Upper shell of a toy spider; its back must feel furred. Datum: floor under the abdomen; x right, y to the head, z up, mm.

- Belly tray: rim at z 10.5, with the motor clamp's 1.2 deck flush in it. Three 1.7 × 6 screws enter 5 deep at (0, 25.6), (±7, −10.3). Slots 1.7 square, 0.9 deep, at (±12.25, 7.75).
- Legs on z 10.5: eyes 4.8 across, 2.4 thick, bore 2.85, at (±6.5, 17.2), (±8.1, 9.9), (±10.2, 5.1), (±10.3, −1.3), over 2.8 sockets at least 1.2 deep. Roots 3.6 wide leave at 7, 15, −8.5, −25° and swing ±7.5°.
- Head: butts at y 27.3; its tab, 6.4 × 6 × 1.2, rings the front screw. Red badge: 1.6 pegs at (±3.6, −3.4).
- Keep down: contact hooks at z 17.95, (−0.8, 1), (0.8, −7.6); nut at z 11.9, (0, −9.8), the door's 1.6 screw standing out of it to z 12.6; switch at z 11.4, (0, 22).

Contents reach z 22.5. Leg pull: 70 N. One million a year.

ABS, moulded and flocked, gives the fur; wall and pile make 1.5 mm. 

The leg pull decides the inside. Each eye turns on a 2.6 mm pin that reaches 1.1 mm below the rim into its socket. Held at both ends over about 3.4 mm, the pin sees 70 × 3.4 / 4 / 1.73 = 34 MPa; ABS yields at about 42. A rib 0.15 mm above each eye keeps it flat.

The notches open at the rim, so the core draws straight out. Their sides flare 7.5° and stop the swing. That leaves three teeth a side. Each has a brace, and the slim middle one a 1.5 mm square foot that enters the tray's slot.

The screws form their thread in 3.5 mm bosses with 1.35 mm pilots. Ribs and a post end 0.15 mm over hooks and nut and touch the switch. The badge gets a sunk seat, 0.5 mm deep, with two peg holes.

CAD program (FreeCAD, mm):

```python
"""Shell."""

import math

import FreeCAD as App
import Part
from FreeCAD import Vector

SEAM = 10.5  # height of the joint between shell and tray
DRAFT = 1.0
DOME_DRAFT = 2.0
RIB, THIN_RIB = 1.0, 0.9
PLAY = 0.15  # a side, between moulded faces that hold 0.1
LEAD_IN = 0.3
ABDOMEN = (((0, -16.5), (6.6, -15.1), (12.1, -10.9), (15.1, -5.3), (15.9, 0.6), (14.2, 9.3), (10.5, 14.8), (5.4, 17.6), (0, 18.6)), 1.5, 21.6, 2.45)
THORAX = (((0, 7), (5.6, 8.6), (8.9, 13), (9.6, 17), (9.7, 20.6), (8.3, 24.6), (5.6, 27.1), (0, 28.8)), 18.5, 11, 2.5)
SHELL_WALL = 1.5  # the flock's pile is drawn as part of this wall
MARK_PLAN = ((0, -16), (2.6, -15.6), (3.5, -15), (2.9, -14.2), (3.7, -13), (5.3, -11.4), (4.4, -10), (3.3, -8.4), (4.4, -6.4), (6.1, -4.6), (6.7, -3.1), (6, -1.8), (2.9, -0.3), (1, 1.3), (0, 1.7))
MARK_FOOT = 18.6  # height of its rear end
MARK_SUNK = 0.5
MARK_PEGS, MARK_PEG_D, MARK_PEG_TIP = ((3.6, -3.4), (-3.6, -3.4)), 1.6, 28.6
HEAD_BACK = 27.3  # where the flock ends
TAB_WIDE, TAB_LONG, TAB_THICK = 6.4, 6.0, 1.2
SCREW_LONG = 6
FRONT_SCREW_Y = 25.6
REAR_SCREWS = ((7, -10.3), (-7, -10.3))
SCREWS = ((0, FRONT_SCREW_Y), *REAR_SCREWS)
SCREW_SEAT = SEAM - 1.0
CLEAR_D, PILOT_D, BOSS_D = 1.9, 1.35, 3.5
PILOT_TOP = SCREW_SEAT + SCREW_LONG + 0.9
DOOR_SCREW_Y = -9.8
DOOR_SCREW_SEAT = 7.6
DOOR_SCREW_LONG = 5
DOOR_SCREW_THREAD = 2
NUT_HIGH = 1.3
DOOR_SEAT, DOOR_TAB_SEAT = 7.0, 8.6
NUT_SEAT = DOOR_TAB_SEAT + DOOR_SCREW_THREAD  # the screw is out of the nut before its thread meets the door
CELL_Y = -3.3
BAY_LONG = 6.0
BAY_DRAFT = 0.6
GROOVE_DEEP, WEB, CLIP_Z = 0.9, 0.95, 17.5  # a contact lies in a groove of each end wall, its fold flush, and hooks over the web behind it
CONTACT_THICK = 0.15
CONTACT_WIDE = 4.0
CONTACT_BEND_R = 0.3
HOOK_WIDE = 2.4
HOOK_X = (HOOK_WIDE - CONTACT_WIDE) / 2
GROOVE_FLOOR = BAY_LONG / 2 + GROOVE_DEEP - (CLIP_Z - DOOR_SEAT) * math.tan(math.radians(BAY_DRAFT))  # from the cell's middle, at the wall's top
CROWN_Y, CROWN_Z = GROOVE_FLOOR + WEB / 2, CLIP_Z + CONTACT_BEND_R + CONTACT_THICK
SPINE_X, KEEPER_D = 1.4, 1.8  # the shell's rib over the rear hook and the nut, and its post over the front hook
SWITCH, SWITCH_Y, SWITCH_FACE = (8.5, 3.7, 3.5), 20.5, 7.9  # length, width, height; y of its middle; z of its underside
SWITCH_BACK = SWITCH_FACE + SWITCH[2]
DECK_THICK = 1.2
DECK_Z = SEAM - DECK_THICK
PIVOTS = ((6.5, 17.2), (8.1, 9.9), (10.2, 5.1), (10.3, -1.3))
PIN_D = 2.6
EYE_D = 4.8
EYE_THICK = 2.4
PIN_TIP = DECK_Z + 0.1
SWING = 7.5
ROOT_WIDE, ROOT_LONG = 3.6, (3.6, 5.3, 5.5, 5.6)  # of the flat root, from its pivot through the shell's wall
NOTCH_HIGH = (3.8, 4.6, 4.9, 4.7)
BRACES = (((7.8, 14), 0, 3.0, PLAY), ((10.6, 7.8), 0, 2.0, 0), ((12.3, 1.35), -17, 2.8, PLAY))  # inner end, direction, width over the notches, gap over the deck
BRACE_LONG, BRACE_CORNER = 4, 0.5
FOOT = (12.25, 7.75)
FOOT_SIZE = 1.5
FOOT_DEEP = 0.8
FOOT_CHAMFER = 0.2
KNUCKLES = (
    ((10.1, 17.4, 12.5), (13.3, 18, 13.9), (24.5, 25.7, 26.3), (26.9, 28.4, 27.7), (36, 43.2, 33), (41.2, 59.1, 30.3), (43.8, 66.8, 26.3)),
    ((12.3, 11.1, 12.5), (15.5, 11.9, 13.6), (26.7, 15.2, 23), (31.1, 18.9, 24), (43, 31.5, 26.6), (45.9, 42, 26.8), (45.9, 50.8, 24.7)),
    ((13.9, 4.7, 12.5), (16.9, 4.1, 13.6), (25, -0.7, 22.8), (28.8, -4.1, 23.4), (37.9, -17.8, 21.8), (40.8, -29.6, 12.6), (39.6, -37.3, 4.2)),
    ((14.2, -3.1, 12.5), (17.3, -4.6, 13.5), (21, -9.8, 21.6), (22.2, -16, 21.9), (23.9, -38.9, 16.2), (19.4, -48.5, 12.4), (14.1, -54.8, 9.3)),
)
X, Z = Vector(1, 0, 0), Vector(0, 0, 1)


def mirrored(half):
    """The points of a right half and their mirror images, once round."""
    return [*half, *((-x, y) for x, y in reversed(half) if x)]


def plan(half, inset=0.0, count=40):
    """Evenly spaced points on the smooth outline through a half's points, moved inward by inset."""
    curve = Part.BSplineCurve()
    curve.interpolate(Points=[Vector(x, y, 0) for x, y in mirrored(half)], PeriodicFlag=True)
    edge = curve.toShape()
    params = [edge.getParameterByLength(edge.Length * k / count) for k in range(count)]
    return [edge.valueAt(u) + Z.cross(edge.tangentAt(u)) * inset for u in params]


def loop(points):
    curve = Part.BSplineCurve()
    curve.interpolate(Points=points, PeriodicFlag=True, Parameters=[float(k) for k in range(len(points) + 1)])
    return Part.Wire([curve.toShape()])


def slab(half, z0, z1, inset=0.0, count=40):
    """A smooth outline, drawn straight up from z0 to z1."""
    return Part.Face(loop([p + Vector(0, 0, z0) for p in plan(half, inset, count)])).extrude(Vector(0, 0, z1 - z0))


def dome(shape, inset=0.0):
    """A dome on the seam, lofted through ever smaller copies of its plan; inset gives the face that far inside."""
    half, crown_y, high, full = shape
    high -= inset
    crown, rim = Vector(0, crown_y, 0), plan(half, inset)
    lean = math.tan(math.radians(DOME_DRAFT)) * high / max(p.x for p in rim)
    wires = []
    for angle in (0, 8, 16, 24, 32, 40, 48, 56, 64, 72, 80, 88):
        c, s = math.cos(math.radians(angle)), math.sin(math.radians(angle))
        r = (c**full + s**full) ** (-1 / full)
        wires.append(loop([crown + (p - crown) * (r * c * (1 - lean * r * s)) + Vector(0, 0, SEAM + high * r * s) for p in rim]))
    return Part.makeLoft(wires, True, False, False, 8)


def post(at, d, z0, z1, draft=DRAFT):
    """A round post or core pin, d across at its tip z1, and wider by the draft toward its root z0."""
    root = d / 2 + abs(z1 - z0) * math.tan(math.radians(draft))
    base = Vector(at[0], at[1], z0)
    cone = Part.makeCone(root, d / 2, abs(z1 - z0), base, Vector(0, 0, z1 - z0))
    return cone.rotated(base, Z, math.copysign(90, z1 - z0))


def rectangle(wide, long, z, corner=0.0):
    """A rectangle about the z axis, with round corners if corner is given."""
    x, y = wide / 2 - corner, long / 2 - corner
    middles = [Vector(x, y, z), Vector(-x, y, z), Vector(-x, -y, z), Vector(x, -y, z)]
    if not corner:
        return Part.makePolygon([*middles, middles[0]])
    arcs = [Part.makeCircle(corner, p, Z, 90 * i, 90 * i + 90) for i, p in enumerate(middles)]
    edges = []
    for i, arc in enumerate(arcs):
        following = arcs[(i + 1) % 4]
        edges += [arc, Part.makeLine(arc.Vertexes[-1].Point, following.Vertexes[0].Point)]
    return Part.Wire(edges)


def block(at, size, z0, z1, draft=DRAFT, corner=0.0, turn=0.0):
    """A rib or pocket of that size at its tip z1, and wider by the draft toward its root z0."""
    grow = abs(z1 - z0) * math.tan(math.radians(draft))
    wires = []
    for z, more in ((z0, grow), (z1, 0)):
        wires.append(rectangle(size[0] + 2 * more, size[1] + 2 * more, z, corner + more if corner else 0))
    rib = Part.makeLoft(wires, True, True)
    return rib.transformed(App.Placement(Vector(at[0], at[1], 0), App.Rotation(Z, turn)).toMatrix())


def heading(pair):
    """The direction in plan in which a right leg leaves its pivot."""
    return math.degrees(math.atan2(KNUCKLES[pair][1][1] - PIVOTS[pair][1], KNUCKLES[pair][1][0] - PIVOTS[pair][0]))


def leg_root(pair, side):
    """A leg's pivot on the deck, with x along its neck."""
    turn = heading(pair) if side > 0 else 180 - heading(pair)
    return App.Placement(Vector(side * PIVOTS[pair][0], PIVOTS[pair][1], SEAM), App.Rotation(Z, turn))


def brace_feet(z0, z1):
    """The feet of the middle braces from z0 down to z1."""
    feet = []
    for at in mirrored([FOOT]):
        foot = block(at, (FOOT_SIZE, FOOT_SIZE), z0, z1, DRAFT / 2, BRACE_CORNER)
        feet.append(foot.makeChamfer(FOOT_CHAMFER, [e for e in foot.Edges if e.BoundBox.ZMax < z1 + 0.1]))
    return feet


ROOTS = [(pair, side) for pair in range(len(PIVOTS)) for side in (1, -1)]


def ahead(inset=0.0):
    """The room of the head, in front of the back's flat end."""
    room = Part.makeBox(60, 20, 40, Vector(-30, 0, -10))
    room.rotate(Vector(0, 0, 0), X, DRAFT)
    room.translate(Vector(0, HEAD_BACK - inset * 0.75, SEAM))
    return room


def back(inset=0.0):
    """Abdomen and thorax, cut off at the head."""
    return dome(ABDOMEN, inset).fuse(dome(THORAX, inset)).removeSplitter().cut(ahead(inset))


def screw_boss(at):
    return post(at, BOSS_D, SEAM + ABDOMEN[2], SEAM, DRAFT / 2)


def leg_pin(pair, side):
    """From the dome down through a leg's eye into its socket."""
    at = (side * PIVOTS[pair][0], PIVOTS[pair][1])
    pin = post(at, PIN_D - 0.04, SEAM + ABDOMEN[2], PIN_TIP, DRAFT / 2)
    return pin.makeChamfer(LEAD_IN, [e for e in pin.Edges if e.BoundBox.ZMax < PIN_TIP + 0.1])


def arch(half, high, reach):
    """The outline of a leg's notch at that reach from the pivot, half as wide as its foot."""
    r, lean = 1.3, math.radians(DRAFT)
    z = high - r
    y = half - (z + 1) * math.tan(lean) - r / math.cos(lean)
    middle = (lean + math.pi / 2) / 2

    def point(side, angle):
        return Vector(reach, side * (y + r * math.cos(angle)), z + r * math.sin(angle))

    right, left = Vector(reach, half, -1), Vector(reach, -half, -1)
    return Part.Wire([
        Part.makeLine(left, right),
        Part.makeLine(right, point(1, lean)),
        Part.Arc(point(1, lean), point(1, middle), point(1, math.pi / 2)).toShape(),
        Part.makeLine(point(1, math.pi / 2), point(-1, math.pi / 2)),
        Part.Arc(point(-1, math.pi / 2), point(-1, middle), point(-1, lean)).toShape(),
        Part.makeLine(point(-1, lean), left),
    ])


def shell_notches():
    """Eight notches for the legs and their eyes, and one for the head's tab, through which the front boss reaches the tray."""
    notches = []
    for pair, side in ROOTS:
        high, swing = NOTCH_HIGH[pair], math.radians(SWING)
        wires = []
        for reach in (0.5, ROOT_LONG[pair] + 3):  # the sides flare by the swing, so that the root's flats land on them
            half = ROOT_WIDE / 2 / math.cos(swing) + reach * math.tan(swing) + (EYE_THICK + 1) * math.tan(math.radians(DRAFT))
            wires.append(arch(half, high, reach))
        eye = post((0, 0), EYE_D + 3 * PLAY, -1, EYE_THICK + PLAY)
        for notch in (Part.makeLoft(wires, True, True), eye):
            notches.append(notch.transformed(leg_root(pair, side).toMatrix()))
    notches.append(block((0, FRONT_SCREW_Y), (TAB_WIDE + 2 * PLAY, TAB_LONG + 2 * PLAY), SEAM - 1, SEAM + TAB_THICK, 2 * DRAFT))
    return notches


def notch_posts():
    """The legs' pins and the front boss, which stand in the notches and end within the dome's wall."""
    below = Part.makeBox(40, 50, 2, Vector(-20, -20, SEAM - 2))
    core = dome(ABDOMEN, SHELL_WALL / 2).fuse(dome(THORAX, SHELL_WALL / 2)).fuse(below).removeSplitter().cut(ahead())
    return [p.common(core) for p in (screw_boss(SCREWS[0]), *(leg_pin(*root) for root in ROOTS))]


def spine():
    """A rib in the abdomen's rear, with a step over the rear contact's hook and a fork that ends just over the door's nut."""
    top, step, foot = SEAM + ABDOMEN[2], CROWN_Z + PLAY, NUT_SEAT + NUT_HIGH + PLAY
    front, heel = CELL_Y - CROWN_Y + KEEPER_D / 2, DOOR_SCREW_Y + 0.8
    rear = ABDOMEN[0][0][1]
    outline = ((front + 0.15, top), (rear, top), (rear, foot), (heel, foot), (heel + 0.1, step), (front, step), (front + 0.15, top))
    profile = Part.makePolygon([Vector(SPINE_X - RIB, y, z) for y, z in outline])
    rib = Part.Face(profile).extrude(Vector(2 * RIB, 0, 0))
    rib = rib.common(block((SPINE_X, 0), (THIN_RIB, 40), top + 1, SEAM, DRAFT / 2))
    rib = rib.fuse(block((-0.2, DOOR_SCREW_Y), (2 * SPINE_X + 0.4, THIN_RIB), top, foot, DRAFT / 2)).removeSplitter()
    return rib.cut(post((0, DOOR_SCREW_Y), CLEAR_D, foot - 1, DOOR_SCREW_SEAT + DOOR_SCREW_LONG + 0.6))


def shell_fittings():
    """Rear screw bosses, the ribs that brace the legs' pins and keep the eyes flat, the teeth's braces, and what backs contacts, nut and switch."""
    top = SEAM + ABDOMEN[2]
    fittings = [screw_boss(at) for at in REAR_SCREWS]
    for x, y in REAR_SCREWS:
        fittings.append(block((x * 1.25, y * 1.25), (3.6, 1.6), top, SEAM + 0.3, DRAFT / 2, turn=math.degrees(math.atan2(y, x))))
    for pair, side in ROOTS:
        for middle, size in (((2.3, 0), (9, THIN_RIB)), ((-0.1, 0), (THIN_RIB, EYE_D - 0.8))):
            rib = block(middle, size, top - SEAM, EYE_THICK + PLAY, DRAFT / 2)
            fittings.append(rib.transformed(leg_root(pair, side).toMatrix()))
    for (x, y), turn, wide, gap in BRACES:
        brace = block((BRACE_LONG / 2, 0), (BRACE_LONG, wide), top, SEAM + gap, DRAFT / 2, BRACE_CORNER)
        for end, angle in ((x, turn), (-x, 180 - turn)):
            fittings.append(brace.transformed(App.Placement(Vector(end, y, 0), App.Rotation(Z, angle)).toMatrix()))
    keeper = post((HOOK_X, CELL_Y + CROWN_Y), KEEPER_D, top, CROWN_Z + PLAY, DRAFT / 2)
    return [*fittings, spine(), keeper, block((0, SWITCH_Y + 2.4), (1.4, 3), top, SWITCH_BACK, DRAFT / 2)]


def make_shell():
    room = back(SHELL_WALL)
    for fitting in shell_fittings():
        room = room.cut(fitting)
    # bare seat of the marking
    seat = slab(MARK_PLAN, MARK_FOOT - PLAY, 40, -PLAY, 96).cut(dome(ABDOMEN, MARK_SUNK))
    shell = back().cut(room)
    shell = shell.fuse(brace_feet(SEAM, SEAM - FOOT_DEEP)).removeSplitter()
    shell = shell.cut(shell_notches())
    shell = shell.fuse(notch_posts()).removeSplitter()
    shell = shell.cut(seat)
    for at in MARK_PEGS:
        shell = shell.cut(post(at, MARK_PEG_D + 2 * PLAY, 34, MARK_PEG_TIP - 0.5, DRAFT / 2))
    for at in SCREWS:
        shell = shell.cut(post(at, PILOT_D - 0.08, SEAM - 1, PILOT_TOP, DRAFT / 2))
        shell = shell.cut(post(at, PILOT_D, SEAM - 0.1, SEAM + 0.3, 45))
    return shell


result = make_shell()
Part.show(result)
```
